Two chains lift the carriage of our stacker, and each needs a hold on the carriage's back plate. That makes 600 holds a year.

Take the chain's vertical axis as datum. The back plate is 8 mm structural steel, its face 17 behind the axis; when this part goes on, the plate's inner side is still open, with 34 mm of depth that will be closed later. The chain ends in an M16 stud that comes down the axis, with a nut 24 across flats above and another below whatever holds it. Up to 24 mm of stud is free between them. Both nuts must be turned with a spanner as the chain wears. Pull is 7.4 kN upward. In front, the cylinder's clamp comes within 23.5 of the axis as the carriage passes.

The nuts measure nearly 28 over their corners, so only 3 mm remain between them and the back plate. A fillet weld in that corner would foul them. The lug therefore has a tenon, 56 wide and 16 long, that goes through the back plate and is welded on its inner side, where there is room until the box is closed.

It is laser-cut from 20 mm S355, which fits the free stud. The pull acts 17 + 8 = 25 from that weld: 7.4 kN × 25 mm = 185 N m, and the tenon's 56 × 20 section takes that at 50 MPa.

Beside the tenon, shoulders 110 wide overall rest against the plate and square the lug up for welding. From there it narrows to a nose 19 in front of the axis, which passes the cylinder's clamp with 4.5 mm to spare and leaves 10 mm of steel in front of the 17.5 hole.

The part in CadQuery (millimetres):

```python
"""Chain lug. Its tenon is welded on the inside of the back plate, so that no fillet lies under the anchor's nuts."""

import cadquery as cq

CLEARANCE = {3: 3.4, 4: 4.5, 5: 5.5, 6: 6.6, 8: 9, 10: 11, 12: 13.5, 16: 17.5}
WHEELBASE = 877
HEEL_X = WHEELBASE - 648
RAM_X = 105
CHAIN_R = 55
LIVE_X = RAM_X + CHAIN_R
FACE_T = 10
BOX_D = 34
BACK_T = 8
FACE_X = HEEL_X - FACE_T
BACK_X = FACE_X - BOX_D - BACK_T
CHAIN_LUG_T = 20
TENON_W = 56
TENON_L = 16


def both_v(half):
    return [*half, *[(u, -v) for u, v in half[::-1]]]


shoulder = BACK_X - LIVE_X
lug = (
    cq.Workplane("XY")
    .polyline(both_v([(shoulder + TENON_L, TENON_W / 2), (shoulder, TENON_W / 2), (shoulder, 55), (-19, 24)]))
    .close()
    .extrude(CHAIN_LUG_T)
    .edges("|Z")
    .edges("<X")
    .fillet(10)
    .faces(">Z")
    .workplane(origin=(0, 0, 0))
    .hole(CLEARANCE[16])
)

result = lug
```
